Each stator tooth of a 200 V motor has a coil, and at both ends of the tooth the wire must be kept off the steel and in its place.
- Tooth: 5.4 wide, free from radius 20 to 32.6, corners R0.6. Neighbours stand at 30°. Datum: the core's end face.
- Slot paper: 0.13 thick on the steel. It is cut level with the end face up to 3.3 either side of the tooth's middle, and stands 2.5 out of the slot beyond that.
- Coil: 170 turns of 0.4, built 1.7 thick near the bore and 4.5 near the rim.
- Rotor bore: radius 19, to be kept free.
- Wiring board: a ring 41.6 to 68 across, which rests 6 above the end face.
- Creepage from wire to steel: 2.5 or more.
- The whole is potted; 120 °C.
- 720,000 a year.

At 720,000 a year, a small moulding without side cores is the aim, so every wall runs along the pull with 0.5° of draft. PBT with 30% glass insulates and bears 120 °C.

A bridge 1.2 high spans the tooth. From it two skirts, 0.9 thick, reach 4 mm into the slot, between paper and coil. They lap the paper, which makes the path from wire to steel long enough.

Two cheeks hold the wire. The inner one is 4 high and 10 wide. The outer one, where the coil is thickest, is 16.2 wide and just clears its neighbour, since the pitch there is about 17. It is 6 high, so that the wiring board rests on it.

Each cheek has a rib 1 mm thick behind it against the winding's push. The inner rib ends at radius 19.2, clear of the bore.

The model, in build123d:

```python
"""Bobbin half."""

import math
from build123d import *

TOOTH = 5.4
SHOE_AT = 20
YOKE_AT = 32.6
SLOT_R = 0.6
LINER_T = 0.13
BOBBIN_WALL, BOBBIN_PLAY, BOBBIN_DRAFT, BOBBIN_L, SPOKE_H = 0.9, 0.05, 0.5, 4, 1.2
COIL_GAP = LINER_T + BOBBIN_PLAY + BOBBIN_WALL
CHEEK_W, CHEEK_H, CHEEK_RIB_T, CHEEK_RIB_W = (10, 16.2), (4, 6), 1, 5  # the inner and the outer cheek


def rounded(points, z=0):
    """A flat outline at height z; a third number rounds that corner."""
    with BuildSketch(Plane.XY.offset(z)) as flat:
        Polygon(*[p[:2] for p in points], align=None)
        for x, y, radius in (p for p in points if len(p) == 3):
            fillet(flat.vertices().sort_by_distance((x, y, 0))[0], radius)
    return flat.sketch


def drafted(sketch, height, angle):
    """The sketch drawn out along z; it narrows as it goes."""
    with BuildPart() as prism:
        extrude(sketch, amount=height)
        draft(prism.faces() - prism.faces().filter_by(Plane.XY), Plane(sketch.face().center(), z_dir=(0, 0, math.copysign(1, height))), angle)
    return prism.part


shoe, yoke, side = SHOE_AT + COIL_GAP, YOKE_AT - COIL_GAP, TOOTH / 2 + COIL_GAP
(inner, outer), wall = (wide / 2 for wide in CHEEK_W), BOBBIN_WALL
coil_side = [(shoe - wall, inner), (shoe, inner), (shoe, side), (yoke, side), (yoke, outer), (yoke + wall, outer)]
with BuildPart() as bobbin:
    add(drafted(rounded([(shoe - wall, side - wall, SLOT_R), (yoke + wall, side - wall, SLOT_R), *coil_side[::-1]]), -BOBBIN_L, BOBBIN_DRAFT))
    mirror(about=Plane.XZ)
    add(drafted(rounded([(x, -y) for x, y in coil_side] + coil_side[::-1]), SPOKE_H, BOBBIN_DRAFT))
    for x, way, wide, high in zip((shoe, yoke), (-1, 1), CHEEK_W, CHEEK_H):  # cheeks, each with a rib behind it
        with BuildSketch():
            with Locations((x + way * wall / 2, 0)):
                Rectangle(wall, wide)
            with Locations((x + way * (wall + CHEEK_RIB_T / 2), 0)):
                Rectangle(CHEEK_RIB_T, CHEEK_RIB_W)
        extrude(amount=high, taper=BOBBIN_DRAFT)

result = bobbin.part
```
